We need the rear section of a solenoid's pressure tube, 3,000 a year. It guides the armature in oil and leads the coil's magnetic flux into it. Distances run outward from the pilot valve's end face.

- In front: a non-magnetic ring, 22 mm outside, end face at 38, with a 19 mm socket 4.5 deep. The joint is permanent and tight.
- Inside: an armature of 15.92 mm, its back moving between 54.5 and 57.5, and a plunger's 11 mm head out to 60.
- A guide closes the end: 16.46 mm from 60 to 71.5, narrowing to a 14 mm nose at 72. It goes in last and stays for good. Its O-ring, 14 × 1.5 in a groove from 61.5 to 63.5, seals against a 16.5 mm bore.
- Outside: the coil slides over with a 22.4 mm bore and ends at 54. Its nut, M22 × 1, grips from 62.5 to 72, then narrows to 17.5 at 76.5. The nut's O-ring, 22 × 1.5, seals just behind the coil and must pass the thread undamaged.

A blocked return line can bring 207 bar. The end is exposed to rain.

Flux has to cross this wall, so it is soft S235, turned. A spigot of 18.96 mm enters the ring's socket with 0.04 mm of play, which brazing fills. The 16 mm bore is finished after brazing, so that it runs true through the joint, and the tube is zinc plated while still empty.

The wall is 3 mm along the armature. At 60 the bore steps out to 16.5 mm, which gives the guide a shoulder to sit on. The weakest place is there, under the 20.4 mm thread relief: 20.7 × (20.4² + 16.5²) / (20.4² − 16.5²) = 99 MPa at 207 bar, against a yield of 235 before brazing and somewhat less after it.

The same pressure pushes the guide outward with 4.4 kN (20.7 × 214 mm²). A lip rolled over its shoulder holds it, and needs no thread in so thin a wall. The lip has to be pressure tested. It is turned as a straight collar, because the guide can't pass the 14 mm mouth of the rolled lip. The collar is 20.4 mm outside, bored 16.5 mm, and ends at 75.2, which gives it the metal for the lip. An 18° cone opens its mouth to 17.2 mm: the guide's O-ring is 17 mm outside, and a sharp edge would cut it. Rolling closes the mouth to 14 mm and brings the end back to 74.5. It must also taper the outside to 17.5 mm there, since the nut wouldn't seat over a straight collar.

Cones of 18° lead the nut's O-ring onto the thread and again onto the plain 22 mm shank.

CAD program (build123d, mm):

```python
"""Core tube, as turned. Its collar is rolled over the plunger guide once the armature is in."""

from build123d import *

PILOT_STROKE = 3
TUBE_D, TUBE_BORE = 22, 16  # 67 MPa in this wall at 207 bar
SPIGOT_D = 19
SPIGOT_PLAY = 0.04
POLE_Z = 26
RING_Z = 24.5
RING_L = 13.5
LAP = 4.5
TUBE_RELIEF = 60.5
SHIM_T = 0.5
TUBE_ROOT, RELIEF_W, TUBE_LEAD = 20.4, 2, 2.4  # the nut's O-ring rides up 18 degree lead-ins onto the thread and onto the shank, ISO 3601-2
ARMATURE_Z = POLE_Z + SHIM_T + PILOT_STROKE
ARMATURE_L = 28
PLUNGER_HEAD = 2.5
TUBE_FLOOR = ARMATURE_Z + ARMATURE_L + PLUNGER_HEAD
GUIDE_SEAT = 16.5  # the guide's O-ring seals against this bore
LIP_Z = 72
COLLAR_END = 75.2  # rolled, it ends at 74.5, 17.5 outside, with a 14 mouth
MOUTH_D, MOUTH_L = 17.2, 1.1  # an 18 degree lead-in for the guide's O-ring, which is 17 outside
UP = (Align.CENTER, Align.CENTER, Align.MIN)
CUT = Mode.SUBTRACT


def turned(profile):
    """A solid of revolution about Z through (diameter, z) points."""
    with BuildPart() as part:
        with BuildSketch(Plane.XZ):
            Polygon(*[(d / 2, z) for d, z in profile], align=None)
        revolve(axis=Axis.Z)
    return part.part


def shaft(profile):
    return turned([(0, profile[0][1]), *profile, (0, profile[-1][1])])


TUBE_SPIGOT = [(SPIGOT_D - 0.6, RING_Z + RING_L - LAP), (SPIGOT_D - SPIGOT_PLAY, RING_Z + RING_L - LAP + 0.3),
               (SPIGOT_D - SPIGOT_PLAY, RING_Z + RING_L), (TUBE_D, RING_Z + RING_L)]
TUBE_NECK = [(TUBE_D, TUBE_RELIEF - TUBE_LEAD), (TUBE_ROOT, TUBE_RELIEF), (TUBE_ROOT, TUBE_RELIEF + RELIEF_W), (TUBE_D, TUBE_RELIEF + RELIEF_W)]
TUBE_NOSE = [(TUBE_D, LIP_Z - TUBE_LEAD), (TUBE_ROOT, LIP_Z)]
TUBE_COLLAR = [(TUBE_ROOT, COLLAR_END)]
COLLAR_MOUTH = [(GUIDE_SEAT, COLLAR_END - MOUTH_L), (MOUTH_D, COLLAR_END)]

with BuildPart() as tube:
    add(shaft(TUBE_SPIGOT + TUBE_NECK + TUBE_NOSE + TUBE_COLLAR))
    Cylinder(TUBE_BORE / 2, TUBE_FLOOR, align=UP, mode=CUT)
    add(shaft([(GUIDE_SEAT, TUBE_FLOOR), *COLLAR_MOUTH]), mode=CUT)

result = tube.part
```
